An inductive switch finds the top of a piston's travel, but the piston is an aluminium tube, 36 mm in diameter with four flats 34 mm across, which it senses poorly. This ring gives the switch its target. It sits on the tube's top end, turned down there to 33 mm over 4 mm, and slides with it in the round upper part of an acetal bush, 36.1 mm in diameter, and in a 37.2 mm housing bore. The switch's rated range is 1.5 mm, and its face lies 18.7 mm from the axis. The housing may reach 87 °C, the ring carries no thrust, and 1,500 are used a year.

Steel is what the switch sees best, and C45 tube needs little cutting: bore, turn, part off, then blacken against rust.

The outside is 36 mm, flush with the tube's round lands, so the ring runs in the bush as part of the piston. Centred, it passes the switch at 18.7 - 18 = 0.7 mm. The housing's bore lets it wander 0.6 mm either way, so the gap stays between 0.1 and 1.3 mm, never touching. That isn't surely within range: such a switch is assured only to 81% of its rated 1.5 mm, or 1.2 mm, and that for a flat steel target 5 mm square, while the ring is curved and 4 mm high. Against the far side of the bore it lies at least 0.1 mm too far off, and may go unseen. Before this is built, the switch must be changed for one rated at 2 mm, in the same flush M5 body and fit for 87 °C. That one is assured to 1.6 mm, but on a flat target 6 mm square, and the ring needs 1.3 mm: a trial must show that the ring shortens its range by less than a fifth.

The bore is 33.05 mm, which leaves 0.025 mm a side for a retaining adhesive. With a wall of about 1.5 mm there is no room for a screw, and without thrust none is needed. A 0.5 mm chamfer on the upper edge leads the ring into the bores above.

The part in CadQuery (millimetres):

```python
"""Tube collar, drawn in its place on the piston: z runs up the axis, and the tube's top end is at z = 403."""

import cadquery as cq

TUBE_D = 36
TUBE_TOP = 403
STOP_D, STOP_SEAT, STOP_H = TUBE_D, 33, 4  # steel collar, flush with the tube: it trips the home switch
STOP_Z = TUBE_TOP - STOP_H

result = (
    cq.Workplane("XY", origin=(0, 0, STOP_Z))
    .circle(STOP_D / 2)
    .extrude(STOP_H)
    .faces(">Z")
    .edges()
    .chamfer(0.5)
    .cut(cq.Workplane("XY", origin=(0, 0, STOP_Z)).circle((STOP_SEAT + 0.05) / 2).extrude(STOP_H))
)
```
